A burette's housing has a round hole through which the selector valve's nut is adjusted. Please close it with something that keeps splashes out and that a user can take off with a fingernail.

Depths are from the flat face of the boss around the hole. The boss is 29 mm across and the hole 25 mm. The housing's wall is curved, so the hole is 7 mm deep at the front and back and only about 4 mm deep at top and bottom; behind it is open space. At the back the boss has a nail notch, 9 mm wide and 1.8 mm deep, cut through to the hole. In the middle of the hole stands a threaded stud that ends 3 mm down, with a nut, 15 mm over its corners, from 4.2 mm down.

The cap stays on during steaming at 121 °C. We make 2,000 burettes a year, one cap each.

A snap fit needs no tool, and PP bends well and bears the steam, so this is one moulding. A disc 28 mm across and 1.6 mm thick covers the hole and leaves the notch open at its edge.

Two hooks hold it. They sit at front and back, where the wall is deepest, because a longer hook strains less. Each is 6 mm wide and about 0.9 mm thick, and catches behind the wall at 7 mm with a barb of 0.4 mm. Going in, it bends by 0.42 mm. It is curved across its width, so its inner corners lie 0.75 mm from the neutral axis: 3 x 0.75 x 0.42 / 7.5² is about 1.7 % strain, which PP bears. The barb's back slopes at 40°, so a nail in the notch can pull it out again.

A ring 3 mm deep centres the cap, with gaps for the hooks. Its inside is over 21 mm across, clear of the nut, and the disc stays 3 mm above the stud. The hooks' barbs need two slides in the mould.

The back hook's root has a tongue under the disc, 8.6 mm wide and 1.6 mm deep, from 12 to 13 mm from the cap's middle. Without it, the notch meets the ring's gap, and leaves an opening 1.5 mm wide and 1.8 mm high on each side of the hook, which lets splashes in. The tongue fills the notch's inner end but for 0.2 mm at its sides and below it, and leaves 1 mm of the disc's edge for the nail. It also keeps the cap from turning; a quarter turn round, the wall is only about 4 mm deep and a cap without the tongue sits about 3 mm loose. Put in any other way round, the cap stands 1.6 mm off the boss at the tongue, where the user sees it. The back hook bends over only 5.9 mm: 3 x 0.75 x 0.42 / 5.9² is 2.7 % strain, which PP still bears.

The model, in OpenSCAD:

```openscad
// Side cap. Two hooks catch behind the housing's wall, where that is deepest; their backs of 40 degrees let go under a nail.
// z = 0 is the boss's face, with the hole below it; x points to the back.

$fn = 192;

LIGHT = 0.02;
BOSS_R = 14.5;
BOSS_BORE = 12.5;
NOTCH_W = 9;
NOTCH_DEPTH = 1.8;

HOOK_W = 6;
HOOK_T = 0.9;
HOOK_R = BOSS_BORE + LIGHT;
HOOK_Z = -7;
HOOK_L = 9.5;
HOOK_BARB = 0.4;
SIDE_CAP_R = BOSS_R - 0.5;

crest = HOOK_Z - HOOK_BARB / tan(40);

// A profile of (radius, height) turned about z.
module revolved(profile) {
    rotate_extrude() polygon(profile);
}

module rim() {
    difference() {
        revolved([
            [BOSS_BORE - 0.15, 0],
            [BOSS_BORE - 0.25, -3],
            [BOSS_BORE - 1.6, -3],
            [BOSS_BORE - 1.7, 0]
        ]);
        cube([2 * BOSS_R, HOOK_W + 3, 10], center = true);
    }
}

module hooks() {
    intersection() {
        revolved([
            [HOOK_R, 0],
            [HOOK_R, HOOK_Z],
            [HOOK_R + HOOK_BARB, crest],
            [HOOK_R + HOOK_BARB, crest - 0.4],
            [HOOK_R - 0.2, -HOOK_L],
            [HOOK_R - HOOK_T + 0.05, -HOOK_L],
            [HOOK_R - HOOK_T - 0.05, 0]
        ]);
        cube([2 * BOSS_R, HOOK_W, 2 * HOOK_L + 1], center = true);
    }
}

// At the back hook's root: it fills the nail notch's inner end against splashes, and keeps the cap from turning.
module tongue() {
    high = NOTCH_DEPTH - 0.2;
    wide = NOTCH_W - 0.4;
    translate([BOSS_BORE - 0.5, -wide / 2, -high]) cube([1, wide, high + 0.5]);  // 0.5 of it lies in the disc
}

module plate() {
    revolved([
        [0, 1.6],
        [BOSS_R - 3, 1.6],
        [SIDE_CAP_R - 0.05, 1.1],
        [SIDE_CAP_R, 0],
        [0, 0]
    ]);
}

union() {
    rim();
    hooks();
    tongue();
    plate();
}
```
